The gripping pad of a stone clamp needs a hinge piece between its steel back and the clamp's leg. Datum: hinge axis; x toward the stone, y up, pad upright.

- Hinge screw: 12 mm shoulder, between two side plates 12 mm apart.
- The pad's back is a flat plate at x = 22, from y = -42 to 49, with a central notch 24 mm wide above y = 35. The lug is welded to it.
- At 22 degrees of tilt the side plates' corners land on that plate near y = 21, right beside the lug.
- Tilting the other way, the lug must stop against the leg at 30 degrees. Upright, the leg's edge runs through (-24.5, -36) and (-13.7, 32).
- A spring hook of 1.6 mm wire pulls up with 30 N at about (9.5, 34).
- Load: 5.15 kN toward the leg with 1.375 kN down.
- 4,000 a year, outdoors.

Plate 10 mm thick swings in the 12 mm gap with room for paint. The 5.33 kN resultant bears on the screw hole with 44 MPa. I choose S355, laser cut, with a 12.7 mm hinge hole.

The front edge is 74 mm long, from y = -39 up to the notch, for fillet welds on both sides. Where the side plates land, a weld bead would be in their way, so an arch 18 mm long and 4 mm deep breaks the edge there. That still leaves 56 mm of weld per side.

A rounded heel at the lower back meets the leg at 30 degrees and acts as the stop. At the top, the plate narrows to an ear for the spring. Its 5 mm hole is drilled and countersunk to 7 mm from both sides, so the hook's wire does not bend over a sharp edge.

CAD program (CadQuery, mm):

```python
"""Lug."""

import cadquery as cq

PAD_HOLE_D = 12.7
LUG_T, LUG_BACK, LUG_R = 10, -14, 6
LUG_HEEL_Y, LUG_INSTEP = -20, -1  # the heel meets the leg before the side plates reach the lug's welds
LUG_FOOT, LUG_NECK = -39, 5
ARCH_Y, ARCH_H, ARCH_DEPTH = 18.5, 18, 4  # breaks the lug's welds where the side plates' corners land
EAR, EAR_R, EAR_HOLE_D, EAR_SINK_D = cq.Vector(9.5, 35), 7, 5, 7
BACKING_X = 22
NOTCH_Y = 35

top, heel, waist = EAR.y + EAR_R, (LUG_BACK, LUG_HEEL_Y), (LUG_BACK, LUG_R)
lug = (
    cq.Workplane("XY", origin=(0, 0, -LUG_T / 2))
    .polyline([
        (BACKING_X, LUG_FOOT), (BACKING_X, NOTCH_Y), (EAR.x + EAR_R / 2, top), (LUG_NECK, top),
        waist, heel, (LUG_INSTEP, LUG_HEEL_Y),
    ])
    .close()
    .extrude(LUG_T)
)
for corner, radius in (heel, LUG_R), (waist, LUG_R), ((LUG_NECK, top), EAR_R):
    lug = lug.edges("|Z").edges(cq.selectors.NearestToPointSelector((*corner, 0))).fillet(radius)

arch = (
    cq.Workplane("XY")
    .center(BACKING_X, ARCH_Y)
    .slot2D(ARCH_H, 2 * ARCH_DEPTH, 90)
    .extrude(LUG_T, both=True)
)
lug = lug.cut(arch).faces(">Z").workplane(origin=(0, 0, 0)).hole(PAD_HOLE_D)
for side in (">Z", "<Z"):
    lug = lug.faces(side).workplane(origin=EAR.toTuple()).cskHole(EAR_HOLE_D, EAR_SINK_D, 90)

result = lug
```
